Meltwater leaves a freezer's drain pan through one outlet, to which a rubber hose is attached. Design the outlet's nipple.

Datum is the underside of the pan, a 1.2 mm sheet of aluminium 5052 with a 12 mm hole. The joint must be watertight for the freezer's life, and nothing may stand above the pan's upper face, or water would stay behind and freeze. The hose's socket starts 4 mm below the datum, has a bore of 11.4 mm and is straight for about 34 mm. It is pushed on by hand and must hold by its own grip.

The water needs a free passage of at least 8 mm. Temperatures swing between −35 °C and a few degrees above zero several times a day. We build 2,000 freezers a year, with one outlet each.

A plain length of tube meets all of this, so I don't turn or mould anything. It is sawn from 12 mm aluminium tube with a 1.2 mm wall, and tumbled so that its edge doesn't cut the hose.

The alloy is 6063, which can be TIG welded to the 5052 pan. The wall matches the sheet's 1.2 mm, so both edges melt evenly. The bore is 9.6 mm, above the 8 mm that the water needs.

The tube is 26.2 mm long. Its upper end is level with the pan's upper face, 1.2 mm above the underside, and 25 mm hangs below. The hose starts 4 mm down, so it covers 21 mm of tube. It is stretched by 0.6 mm in diameter there, which gives the grip without a barb or a clamp.

The part in CadQuery (millimetres):

```python
"""Spigot."""

import cadquery as cq

LARGE_PIPE = (12, 1.2)
HOUSING_T = 1.2
SPIGOT_ENDS = (-25, HOUSING_T)

d, wall = LARGE_PIPE
spigot = (
    cq.Workplane("XY")
    .workplane(offset=SPIGOT_ENDS[0])
    .circle(d / 2)
    .circle(d / 2 - wall)
    .extrude(SPIGOT_ENDS[1] - SPIGOT_ENDS[0])
)

result = spigot
```
